This insulator carries three pairs of sprung bronze contacts through the steel rear wall of a 600 V, 30 A plug-in unit. They are live whenever the unit is on its duct.

Datum: the wall's inner face, at the centre of its 150 x 29 mm opening. The wall is 1.5 mm thick, with 5.5 mm screw holes at (-25.4, 22) and (25.4, -22). The duct's bars start 27.7 mm behind the datum; the block must end short of them.

Contacts sit at 50.8 mm pitch. Each pair has two stacked feet, 3 mm thick together, with 5.5 mm holes 7 mm either side of centre. From the feet, two strips 16 mm wide start about 12 mm either side of centre and converge toward the bar. One screw of each pair also clamps the supply lead; that joint must not loosen if the insulator creeps. There is 22 mm of room in front of the wall, but only 4.5 mm beyond 80 mm either side of centre, where the skirt of the switch's base comes down.

Live metal has to pass through earthed sheet, so the block is one BMC moulding: a thermoset that keeps its shape when warm. It is compression moulded, with 1 degree of draft on its walls and no undercuts.

A 4 mm flange, 164 x 58, lies inside the wall. A 149 x 28 nose goes through the opening and ends 26.5 mm back, 1.2 short of the bars. Each phase has its own 40 mm cell in the nose.

A bridge 14 mm wide crosses each cell under the feet, and the strips pass on either side. It is 9.5 mm deep in the nose; there the converging strips still clear it by at least 0.7 mm.

At the lead's screw, a hexagonal pocket 4.9 deep holds a 4.7 high nut, which pulls up against the bronze feet. The grip is metal only. Barriers 13 mm high stand between the phases, and two bosses take thread-cutting screws from behind.

The part in FreeCAD (millimetres):

```python
"""Stab block. Flange inside the rear wall at z = 0, with a nose that enters the duct's outlet and ends short of the bars."""

import math

import FreeCAD as App
import Part
from FreeCAD import Vector

PILOT = 3.8  # for thread-cutting screws 4.8 in thermoset
DUCT_FACE = 12
STAB_Y = (-50.8, 0, 50.8)
FINGER_W = 16
FOOT_HOLE = 7
NOSE_L, NOSE_W, BRIDGE_W, CELL_L, BLOCK_SCREWS = 149, 28, 14, 40, [(-25.4, 22), (25.4, -22)]
WALL = 4  # of the mouldings
DRAFT = math.tan(math.radians(1))


def rectangle(length, width, radius, x, y, z):
    """Wire of a rectangle centred on x, y, with rounded corners if radius > 0."""
    a, b = length / 2 - radius, width / 2 - radius
    corners = [Vector(x + i * a, y + j * b, z) for i, j in ((1, 1), (-1, 1), (-1, -1), (1, -1))]
    if radius == 0:
        return Part.makePolygon(corners + corners[:1])
    arcs = [
        Part.makeCircle(radius, c, Vector(0, 0, 1), 90 * i, 90 * i + 90)
        for i, c in enumerate(corners)
    ]
    edges = []
    for i, arc in enumerate(arcs):
        following = arcs[(i + 1) % 4]
        start = arc.valueAt(arc.LastParameter)
        end = following.valueAt(following.FirstParameter)
        edges += [arc, Part.makeLine(start, end)]
    return Part.Wire(edges)


def drafted(length, width, radius, height, x=0, y=0, z=0, draft=DRAFT):
    """Rectangular block from z to z + height, narrowing on the way with a positive draft."""
    d = abs(height) * draft
    end_radius = radius - d if radius else 0
    return Part.makeLoft(
        [
            rectangle(length, width, radius, x, y, z),
            rectangle(length - 2 * d, width - 2 * d, end_radius, x, y, z + height),
        ],
        True,
        True,
    )


def hexagon(flat, x, y, z):
    """Wire of a hexagon with a corner on +x; flat is the distance from its centre to a side."""
    r = flat / math.cos(math.radians(30))
    points = [
        Vector(x + r * math.cos(math.radians(a)), y + r * math.sin(math.radians(a)), z)
        for a in range(0, 360, 60)
    ]
    return Part.makePolygon(points + points[:1])


def pockets(d, depth, *places):
    """Blind holes in a moulding, with draft."""
    return [
        Part.makeCone(d / 2 - depth / 100, d / 2, depth, Vector(x, y, z - depth))
        for x, y, z in places
    ]


def finger_slots(*places):
    """The two slots through which a stab's fingers go out."""
    offset = (CELL_L + BRIDGE_W) / 4
    return [
        drafted((CELL_L - BRIDGE_W) / 2, FINGER_W + 0.6, 0, WALL, x + side * offset, y)
        for x, y in places
        for side in (-1, 1)
    ]


nose, stabs, cell_w = DUCT_FACE + 14.5, [(y, 0) for y in STAB_Y], 19
nuts = [(y, -FOOT_HOLE, WALL) for y in STAB_Y]

block = drafted(164, 58, 6, -WALL, z=WALL)
block = block.fuse(drafted(NOSE_L, NOSE_W, 3, -nose)).removeSplitter()
block = block.cut([drafted(CELL_L, cell_w, 1, -nose, x, y, draft=-DRAFT) for x, y in stabs])

# a bridge in each cell carries the fingers' feet
block = block.fuse([drafted(BRIDGE_W, cell_w + 2, 0, -9.5, x, y) for x, y in stabs])
block = block.removeSplitter()
block = block.cut(finger_slots(*stabs))

# barriers between the phases, screw bosses
barriers = [drafted(3.5, 50, 1, 13, x, 0, WALL) for x in (-STAB_Y[-1] / 2, STAB_Y[-1] / 2)]
bosses = [Part.makeCone(6, 6 - 13 * DRAFT, 13, Vector(x, y, WALL)) for x, y in BLOCK_SCREWS]
block = block.fuse(barriers + bosses).removeSplitter()

# each terminal's nut is caught under the feet, and bears on them
block = block.cut([
    Part.makeLoft([hexagon(4.15, x, y, z), hexagon(4.15 - 4.9 * DRAFT, x, y, z - 4.9)], True, True)
    for x, y, z in nuts
])
block = block.cut(pockets(6, 9, *nuts))
block = block.cut(pockets(PILOT + 0.1, 11, *[(y, FOOT_HOLE, WALL) for y in STAB_Y]))
block = block.cut([Part.makeCylinder(PILOT / 2, WALL + 15, Vector(x, y, -1)) for x, y in BLOCK_SCREWS])

result = block.removeSplitter()
Part.show(result)
```
